Opposite its reducer, each of two robot joints is steadied by a 6010 ball bearing, 50 × 80 × 16 mm, and this piece carries the bearing's inner ring while cables run through its middle. From the outer face of its seat, the bearing starts 23 mm inward; it must be free to float 1 mm either way. The seat has a 56 mm bore, up to 0.2 mm out of line with the bearing, six M6 threads on a 74 circle, the first at 30°, and a 92 mm recess round them. A plastic liner of 41.6 mm outside diameter snaps in and spans 48 mm between its rim and its barb. A side knock on the arm loads the bearing with 1.8 kN. Two per arm make 200 a year.

The liner fixes a 42 mm bore and the bearing a 50 mm journal, so the wall there is 4 mm. It is ample. The bearing's middle is 31 mm from the seat, and at the root the stress is 1800 × 31 / 11,380 mm³ = 4.9 MPa.

Strength would allow aluminium, but the bearing ring slides on the journal. I therefore turn the pin from tempered 42CrMo4 and grind the journal to 49.98 mm. It is 18 mm long, which gives the 16 mm bearing its 1 mm of float at each end.

The part in the seat is 55.6 mm across in the 56 mm bore. The bearing can then centre the pin before the screws are tightened, and no shim is needed. The flange is 90 × 8 mm, which with the 40 mm beyond it makes the liner's 48 mm. Two M6 threads in it draw the pin out again.

The model, in build123d:

```python
"""Support pin."""

import math
from build123d import *

CLEARANCE = {3: 3.4, 4: 4.5, 5: 5.5, 6: 6.6, 8: 9, 10: 11, 12: 13.5}
LEAD_IN = 0.5
SLIP = 0.04


def circle(count, diameter, start=0.0, at=(0, 0)):
    """Points on a bolt circle."""
    turns = [math.radians(start + 360 * k / count) for k in range(count)]
    return [(at[0] + diameter / 2 * math.cos(t), at[1] + diameter / 2 * math.sin(t)) for t in turns]


BIG_PIN = dict(bearing=(50, 80, 16), flange=(90, 8), pilot=56, reach=22, bore=42, screws=circle(6, 74, 30), jacks=circle(2, 74), m=6, shoulder=73, retainer=(103, circle(4, 92, 45)))
FLOAT = 1
PIN_PLAY = 0.4


def on(z, points=((0, 0),), side=1):
    """Places on the plane z that look along +Z (1) or -Z (-1)."""
    return [Pos(x, y, z) * Rot(0 if side > 0 else 180, 0, 0) for x, y in points]


def turned(*profile):
    """A solid of revolution about Z from (diameter, z) corners; a third number rounds that corner."""
    with BuildPart() as part:
        with BuildSketch(Plane.XZ) as section:
            corners = [(p[0] / 2, p[1]) for p in profile]
            area = sum(a[0] * b[1] - b[0] * a[1] for a, b in zip(corners, [*corners[1:], corners[0]]))
            Polygon(*(corners if area > 0 else corners[::-1]), align=None)
            for p in profile:
                if len(p) > 2:
                    fillet(section.vertices().sort_by_distance((p[0] / 2, p[1], 0))[0], p[2])
        revolve(axis=Axis.Z)
    return part.part


def cut(places, *profile):
    """A round hole at each place, from its section below the face."""
    bit = turned((0, 0.2), (profile[0][0], 0.2), *profile[profile[0][0] == profile[1][0]:])
    with Locations(*places):
        add(bit, mode=Mode.SUBTRACT)


def bored(places, diameter, depth, lead=0.0):
    """A plain hole with a flat floor, or through."""
    mouth = [(diameter + 2 * lead, 0), (diameter, -lead)] if lead else [(diameter, 0)]
    cut(places, *mouth, (diameter, -depth), (0, -depth))


def pin_length(pin):
    return pin["reach"] + pin["bearing"][2] + 2 * FLOAT


def pin_outline(pin):
    """From the tip to the back of the flange."""
    journal, pilot, (flange, thick), long = pin["bearing"][0] - SLIP / 2, pin["pilot"] - PIN_PLAY, pin["flange"], pin_length(pin)
    return [(journal - 2, -long), (journal, 1 - long), (journal, -pin["reach"]), (pilot - 1, -pin["reach"]), (pilot, LEAD_IN - pin["reach"]), (pilot, 0), (flange, 0), (flange, thick)]


pin = BIG_PIN

thick, bore = pin["flange"][1], pin["bore"]
with BuildPart() as part:
    add(turned(*pin_outline(pin), (bore + 2 * LEAD_IN, thick), (bore, thick - LEAD_IN), (bore, -pin_length(pin))))
    bored(on(thick, pin["screws"]), CLEARANCE[pin["m"]], thick)
    bored(on(thick, pin["jacks"]), pin["m"], thick)

result = part.part
```
